Job: carry one drive wheel of a small robot and bring it the motor's torque.

Zero is the inner face of the inner bearing; plus is toward the wheel, mm.
- Coupling hub, bore 10 with a keyway for a 3 x 3 x 10 key: −14 to −2.
- Two 6001 bearings (12 x 28 x 8): 0 to 8 and 12 to 20, with a loose spacer between their inner rings.
- Wheel boss: 20 to 44, with bore 10 and the same key up to 37 and a 13 mm counterbore from there on. An M4 screw with a washer bears on the counterbore's floor at 37 and must clamp boss, inner rings and spacer together.
- Wheel's middle: 43.5.
- Load: 110 N on the wheel when the robot tips its parcel; 2.7 Nm peak, both ways.
- Indoor, dusty. 8,000 a year.

The bearings want 12 mm and the hubs 10 mm, so the axle is stepped, turned from C45 with the bearing seat ground and the whole blackened against rust.

A 16 mm collar, 2 mm wide, stands between coupling and bearings. The end screw pulls the boss, both inner rings and the spacer against it. For that to work, the 12 mm journal stops 0.4 mm short of the boss, and the axle's end stops 0.5 mm short of the washer. Otherwise the screw would clamp the axle itself and leave the rings loose.

The bearing seat ends at the collar in an undercut, DIN 509 F 0.4 x 0.2. In a plain corner grinding leaves a radius, and the 6001's inner ring clears only 0.3 mm, so it could stand on the radius and not on the collar. The undercut is 2 mm long, which leaves the ring 6 of its 8 mm on the seat, and it bears on the collar from 13.8 mm across out to 16 mm.

Keys take the torque. At 2.7 Nm a key pushes with 540 N on 7 x 1.2 mm, or 64 MPa. The wheel's 110 N bends the 10 mm end most near the boss's keyseat, 20.5 mm from the wheel's middle: under 30 MPa, far below what C45 bears.

CAD program (CadQuery, mm):

```python
"""Axle, along Z. The brief's zero, the inner face of the inner bearing, is at Z = 150; the wheel is toward +Z."""

from math import radians, tan
import cadquery as cq

SHAFT_D = 10
KEY_W = 3
KEY_L = 10
KEY_SUNK = 1.8
COUPLING_X = 120
COUPLING_L = 28
BEARING, BEARING_X = (12, 28, 8), (150, 162)  # 6001
AXLE_X, AXLE_SHOULDER_D, AXLE_END_D, AXLE_END_X = 136, 16, 10, 186.5
BOSS_X = 170
KEY_X = (178, 142)


def turned(profile):
    """A round body about Z from its corners as radius and height."""
    return cq.Workplane("XZ").polyline(profile).close().revolve(360, (0, 0, 0), (0, 1, 0))


PITCH = {3: 0.5, 4: 0.7, 5: 0.8, 8: 1.25}


def tapped(d, depth):
    """A blind tapped hole, going down from z = 0, drilled three pitches deeper than its thread."""
    core, floor = (d - PITCH[d]) / 2, -depth - 3 * PITCH[d]
    return turned([(0, 0), (d / 2, 0), (d / 2, -depth), (core, -depth), (core, floor), (0, floor - core * tan(radians(31)))])


def stepped(start, steps, first=0.5, last=0.5):
    """The outside of a shaft from its steps (diameter, end), with a chamfer at each end."""
    corners = [(d / 2, z) for (d, end), begin in zip(steps, [start] + [end for _, end in steps]) for z in (begin, end)]
    (r0, z0), (r1, z1) = corners[0], corners[-1]
    return [(r0 - first, z0), (r0, z0 + abs(first)), *corners[1:-1], (r1, z1 - abs(last)), (r1 - last, z1)]


def solid(outside):
    return turned([(0, outside[0][1]), *outside, (0, outside[-1][1])])


M4_DEPTH = 10
JOURNAL_D, JOURNAL_END_X = BEARING[0] + 0.01, BOSS_X - 0.4  # k6; it ends short, so that the end screw clamps both inner rings and their spacer
AXLE = stepped(AXLE_X, [(AXLE_END_D - 0.02, COUPLING_X + COUPLING_L), (AXLE_SHOULDER_D, BEARING_X[0]), (JOURNAL_D, JOURNAL_END_X), (AXLE_END_D - 0.02, AXLE_END_X)])
AXLE[6:7] = [(JOURNAL_D / 2, JOURNAL_END_X - 0.6), (JOURNAL_D / 2 - 0.3, JOURNAL_END_X)]  # lead-in for the bearings
UNDERCUT_R, UNDERCUT_T, UNDERCUT_L, UNDERCUT_H = 0.4, 0.2, 2, 1.1  # DIN 509 F 0.4 x 0.2: radius, depth, length along the seat and height up the collar
UNDERCUT_CORNER = (JOURNAL_D / 2 - UNDERCUT_T, BEARING_X[0] - UNDERCUT_H * tan(radians(8)))  # before it is rounded
AXLE[5:6] = [(UNDERCUT_CORNER[0] + UNDERCUT_H, BEARING_X[0]), UNDERCUT_CORNER,
             (UNDERCUT_CORNER[0], BEARING_X[0] + UNDERCUT_L - UNDERCUT_T / tan(radians(15))), (JOURNAL_D / 2, BEARING_X[0] + UNDERCUT_L)]


def keyseat(z, depth=KEY_W):
    """The seat of a parallel key on the +X side of a 10 mm shaft."""
    return (
        cq.Workplane("YZ", origin=(SHAFT_D / 2 - KEY_SUNK, 0, z))
        .slot2D(KEY_L, KEY_W, 90)
        .extrude(depth)
    )


axle = (
    solid(AXLE)
    .edges()
    .filter(lambda e: abs(e.Center().z - UNDERCUT_CORNER[1]) < 0.01)
    .fillet(UNDERCUT_R)
)
for x in KEY_X:
    axle = axle.cut(keyseat(x))
axle = axle.cut(tapped(4, M4_DEPTH).translate((0, 0, AXLE_END_X)))

result = axle
```
